In a robot's wrist, this shaft takes drive from a bevel wheel and passes it to the last spur wheel. Distances run along the shaft from the point where the bevel pair's axes cross.

The bevel wheel has an 8 mm bore from 6.7 to 23 mm and is held by a 2.5 mm spring pin at 15.5 mm. A thrust bearing for a 10 mm shaft lies from 23 to 28.5 mm. Two drawn-cup needle bearings for a 10 mm shaft, without inner rings, are centred at 33.5 and 46.5 mm. A bronze washer and a shim end at 53 mm, and the shaft must keep 0.03 mm of end float against them. The spur wheel has 66 teeth of module 1, from 54.2 to 64 mm, 42 mm away. It is split against backlash: the half from 59 to 64 mm is fixed and carries the peaks, and springs turn the other half against the pinion's other flanks with 5 N m. Nothing may pass 66 mm.

Peak torque is 6.8 N m, reversing. It runs in grease. Thirty a year.

The needles run straight on the shaft, so its journals must be hard and ground. The teeth need the same hardness. One piece in 16MnCr5 serves both: turned, cross drilled, hobbed, case hardened, then ground on the journals.

A 42 mm centre distance with 66 teeth leaves 18 for the pinion. The teeth are 11 mm wide, from 53.5 to 64.5 mm, and overlap the wheel at both ends.

But for one shallow groove, diameters only grow toward the pinion: 8, 10, 15, then 20 mm over the teeth. All bearings and washers therefore slide on from the bevel end. The 15 mm collar starts at 53.03 mm to give the end float. In a plain corner grinding leaves a radius, and one of 0.2 mm holds the shim off the collar by more than 0.03 mm. So the journal has a groove against the collar, 1 mm wide and 0.2 mm deep, for the wheel to run out in. It ends short of the needles.

The pin hole is the weakest section of the shank. There 6.8 N m gives about 92 MPa in shear before stress concentration, low for this steel. The teeth are nearer their limit. The springs' 5 N m is 1.4 N m at the pinion, so the wheel's fixed half pushes with up to (6.8 + 1.4) / 0.009 = 910 N. On its 5 mm of width, Lewis's formula gives 910 / (5 × 1 × 0.31) = 590 MPa at the tooth root. Case-hardened 16MnCr5 bears about 600 MPa in lasting reversed bending, so the peak torque can't be raised. This push overhangs the nearer bearing's middle by 15 mm, so I put the teeth as close to the collar as I can. At the groove, 9 mm from the push, it gives about 910 × 9 / 87 = 95 MPa in bending before stress concentration, which is low too.

CAD program (CadQuery, mm):

```python
"""J6 pinion shaft."""

import math
import cadquery as cq


def polar(r, angle):
    return r * math.cos(math.radians(angle)), r * math.sin(math.radians(angle))


BACKLASH = 0.06  # of each wheel as cut, in modules


def tooth_gap(gear):
    """The gap that a 20 degree hob leaves between involute teeth, centred on +x."""
    m, z, z0, z1 = gear
    pitch, root, pressure = m * z / 2, m * (z / 2 - 1.25), math.radians(20)
    base = pitch * math.cos(pressure)
    involute = lambda a: math.tan(a) - a
    half = lambda r: math.degrees((math.pi / 2 + BACKLASH) / z - involute(pressure) + involute(math.acos(min(base / r, 1))))
    low = max(base, root + 0.3 * m)
    flank = [(r, half(r)) for r in (low + (pitch + 1.1 * m - low) * (k / 4) ** 1.5 for k in range(5))]
    left, right = [[polar(r, side * a) for r, a in flank] for side in (1, -1)]
    floor = [polar(root, side * (half(low) - math.degrees(0.2 * m / root))) for side in (1, -1)]
    return (
        cq.Workplane("XY", origin=(0, 0, z0 - 0.5))
        .moveTo(*floor[1])
        .lineTo(*right[0])
        .spline(right[1:], includeCurrent=True)
        .threePointArc((flank[-1][0], 0), left[-1])
        .spline(left[-2::-1], includeCurrent=True)
        .lineTo(*floor[0])
        .close()
        .extrude(z1 - z0 + 1)
    )


def tip(gear):
    module, teeth = gear[:2]
    return module * (teeth + 2)


PIN_D = 2.5
J6_SHAFT_BEARING = (10, 14, 10)
BEVEL_WHEEL_PIN_Z = 15.5
J6_GEAR_X = 54
J6_PINION = (1, 18, J6_GEAR_X - 0.5, J6_GEAR_X + 10.5)  # module, teeth, from z, to z
BEVEL_BORE = 8
THRUST_X = 23
THRUST_BEARING = (10, 18, 5.5)
THRUST_WASHER = (10.2, 18, 1)
FLOAT_SHIM, END_FLOAT = (10, 16, 0.5), 0.03  # DIN 988, chosen by measure to leave the pinion shaft this end float
CARTRIDGE_X = (THRUST_X + THRUST_BEARING[2], 51.5)
J6_JOURNAL_D, J6_STUB_D, J6_COLLAR_X = J6_SHAFT_BEARING[0] - 0.01, BEVEL_BORE - 0.01, CARTRIDGE_X[1] + THRUST_WASHER[2] + FLOAT_SHIM[2] + END_FLOAT
RELIEF_W, RELIEF_DEPTH = 1, 0.2  # the groove where the grinding wheel runs out, so that the shim lies flat on the collar

module, teeth, z0, z1 = J6_PINION
edge = 0.3
stub_r, journal_r, collar_r, tip_r = J6_STUB_D / 2, J6_JOURNAL_D / 2, 15 / 2, tip(J6_PINION) / 2
section = [
    (0, 6.7),
    (stub_r - edge, 6.7),
    (stub_r, 6.7 + edge),
    (stub_r, THRUST_X),
    (journal_r - edge, THRUST_X),
    (journal_r, THRUST_X + edge),
    (journal_r, J6_COLLAR_X - RELIEF_W),
    (journal_r - RELIEF_DEPTH, J6_COLLAR_X - RELIEF_W),
    (journal_r - RELIEF_DEPTH, J6_COLLAR_X),
    (collar_r, J6_COLLAR_X),
    (collar_r, z0),
    (tip_r - edge, z0),
    (tip_r, z0 + edge),
    (tip_r, z1 - edge),
    (tip_r - edge, z1),
    (0, z1),
]

part = cq.Workplane("XZ").polyline(section).close().revolve(360, (0, 0), (0, 1))

# For a spring pin, along x through the shaft
part = part.cut(cq.Workplane("YZ").center(0, BEVEL_WHEEL_PIN_Z).circle(PIN_D / 2).extrude(J6_STUB_D, both=True))

# A tooth stands on +x
gap = tooth_gap(J6_PINION)
for k in range(teeth):
    part = part.cut(gap.rotate((0, 0, 0), (0, 0, 1), (k + 0.5) * 360 / teeth))

result = part
```
